A player's helper must be able to change the battery of a sports unit from its right side, as seen from the front. The pack measures 130 × 76 × 24 mm, weighs 0.46 kg and has a plug on its right end that stands out 9 mm, with two leads. The carrier for it slides on a flat floor, through openings 81.2 mm wide and 27.8 mm high in two upright walls whose outer faces are 158 mm apart. Over the right opening, 25 to 37 mm to the rear of its middle, is a notch 4 mm high for the leads, which should be covered in use. An M4 thread sits in the right wall, on the opening's middle line and 36 mm above the floor. Indoor use with knocks; 50 a year.

Tray, front plate and grip come out as one piece when printed in PA12 powder, with no tool to pay back over fifty a year.

The tray is 80.6 mm wide and 27.5 mm high, which leaves 0.3 mm at each side and above. Its 2 mm walls leave 76.6 mm inside for the pack. It is 158 mm long, so it fills the left opening flush, and that end is chamfered by 1 mm to find its way in. The pack lies against the left end, and the 26 mm left at the right holds the plug and the bend of its leads. In a plain tray a knock could slide the pack up to 17 mm to the right, until its plug meets the front plate, and crush the live leads. So a rib on the floor, 3 mm thick and 10 mm high, stops the pack after 1 mm, which leaves 16 mm between plug and front plate. The rib ends 28 mm short of the rear wall, to leave room for the plug and for a finger that lifts the pack out. In a knock of 20 times the pack's weight, 90 N at the rib's top edge, the 2 mm floor at its foot sees at most 28 MPa; printed PA12 bears about 45 MPa.

Four ledges on the side walls keep the pack from hopping over the rib. They reach 1.2 mm inward, so at least 0.6 mm over the pack's top edges wherever it lies between the walls. Their tops slope: pressed down, the pack bends each wall out by about 0.9 mm and snaps in under them. That is a strain of 0.5% at the wall's foot, and of up to 1.9%, or 32 MPa, between the left ledges and the end wall 17 mm away, which PA12 also bears. The ledges are flat below, so lifting alone does not free the pack: pull one wall outward by its top edge and lift the pack on that side, then do the same on the other. It needs no glue, and a spare pack goes into the same tray.

The front plate is 3 mm thick and overlaps the opening by about 4 mm at the sides. It rises toward the middle, which covers the notch and reaches the thread for a single thumb screw. A ledge 40 mm wide and 8 mm deep gives the fingers something to pull.

CAD program (FreeCAD, mm):

```python
"""Battery drawer. The floor it slides on is at z = 22; seen from the front, x points right and y to the rear, from the middle between the two openings."""

import FreeCAD as App
import Part
from FreeCAD import Vector

X = Vector(1, 0, 0)
SHEET = 3.04
CLEAR = {3: 3.4, 4: 4.5, 6: 6.6, 8: 9, 10: 11}
FLOOR_Z = 22
TUNNEL_X = 76
TUNNEL_OUT = TUNNEL_X + SHEET
BATTERY = (130, 76, 24)
DRAWER_WALL = 2
DRAWER_TOP = 49.5
DRAWER_PLAY = 0.3
DRAWER_SCREW_Z = 58
STOP_GAP, STOP_T, STOP_H, STOP_END = 1, 3, 10, 10  # a rib keeps the pack at the left end; it ends at this y, short of the plug
CATCH_XS, CATCH_L, CATCH = (-60, 20), 20, 1.2  # ledges keep the pack down: where they begin, length, reach
DRAWER_HALF = BATTERY[1] / 2 + DRAWER_PLAY + DRAWER_WALL


def both_ways(half):
    """An outline from its right half."""
    return half + [(-p[0], *p[1:]) for p in reversed(half) if p[0]]


def prism(x, points, depth):
    """A polygon in y, z, extruded toward +x; a third number rounds that corner."""
    corners = [Vector(x, p[0], p[1]) for p in points]
    solid = Part.Face(Part.makePolygon(corners + corners[:1])).extrude(X * depth)
    for y, z, radius in (p for p in points if len(p) == 3):
        middle = Vector(x + depth / 2, y, z)
        solid = solid.makeFillet(radius, [e for e in solid.Edges if e.CenterOfMass.distanceToPoint(middle) < 1e-3])
    return solid


def block(x0, x1, y0, y1, z0, z1):
    return Part.makeBox(x1 - x0, y1 - y0, z1 - z0, Vector(x0, y0, z0))


inner = DRAWER_HALF - DRAWER_WALL
stop_x = DRAWER_WALL - TUNNEL_OUT + BATTERY[0] + STOP_GAP

drawer = block(-TUNNEL_OUT, TUNNEL_OUT, -DRAWER_HALF, DRAWER_HALF, FLOOR_Z, DRAWER_TOP)
drawer = drawer.makeChamfer(1, [e for e in drawer.Edges if abs(e.CenterOfMass.x + TUNNEL_OUT) < 1e-3])
drawer = drawer.cut(block(DRAWER_WALL - TUNNEL_OUT, TUNNEL_OUT, -inner, inner, FLOOR_Z + DRAWER_WALL, DRAWER_TOP))

added = [block(stop_x, stop_x + STOP_T, -inner, STOP_END, FLOOR_Z + DRAWER_WALL, FLOOR_Z + DRAWER_WALL + STOP_H)]
for x in CATCH_XS:
    for way in (1, -1):  # flat below, sloped above to let the pack in
        added.append(prism(x, [(way * inner, DRAWER_TOP - CATCH), (way * (inner - CATCH), DRAWER_TOP - CATCH), (way * inner, DRAWER_TOP)], CATCH_L))

front = prism(TUNNEL_OUT, both_ways([(DRAWER_HALF + 4, FLOOR_Z), (DRAWER_HALF + 4, DRAWER_TOP + 4, 3), (10, DRAWER_SCREW_Z + 10, 8)]), 3)
front = front.cut(Part.makeCylinder(CLEAR[4] / 2, 3, Vector(TUNNEL_OUT, 0, DRAWER_SCREW_Z), X))
added.append(front)
added.append(block(TUNNEL_OUT + 3, TUNNEL_OUT + 11, -20, 20, FLOOR_Z + 12, FLOOR_Z + 15))  # a grip

result = drawer.multiFuse(added).removeSplitter()
Part.show(result)
```
